- Provide an eye on the rear of a steel coolant tank, where a hook or rope can take hold to draw or steady the empty tank.
- It sits on the outer face of an upright board of 3 mm steel. The board is 550 mm long, and its top edge is 530 mm above the floor. Below it the tank's wall runs on flush.
- The opening above the board must pass a hook 40 mm high and 60 mm wide.
- Load: one person's pull of about 300 N, at worst square to the board and at the top of the eye.
- Coolant splashes it, and hands and ropes rub on it.
- 25 are made a year.

A U of round rod does this with two bends and no machining, and has no edge to cut a rope. I bend it from 10 mm mild steel and weld both legs to the board's outer face; it is painted with the tank.

The legs are 110 mm apart between centres and the U is 95 mm high. The legs overlap the board by 35 mm, which gives each a long weld on the thin sheet. Above the board's edge there remains an opening 50 mm high and 100 mm wide at its foot. The bends have a radius of 50 mm, so the top is nearly a half circle and a hook settles in its middle. That is five times the rod's diameter, an easy cold bend.

The worst pull bends the legs where they leave the board. Each takes 150 N x 55 mm = 8,250 N mm. On a section modulus of 98 mm³ that is 84 MPa, against a yield of 235 MPa.

The model, in CadQuery:

```python
"""Tank eye."""

import cadquery as cq

TANK_EYE = (110, 90, 50, 10)


def bow(span, high, r, d):
    """U of round rod, with bends of radius r."""
    path = (
        cq.Workplane("XZ")
        .moveTo(-span / 2, 0)
        .lineTo(-span / 2, high - r)
        .tangentArcPoint((r, r), relative=True)
        .lineTo(span / 2 - r, high)
        .tangentArcPoint((r, -r), relative=True)
        .lineTo(span / 2, 0)
    )
    return cq.Workplane("XY").center(-span / 2, 0).circle(d / 2).sweep(path)


result = bow(*TANK_EYE)
```
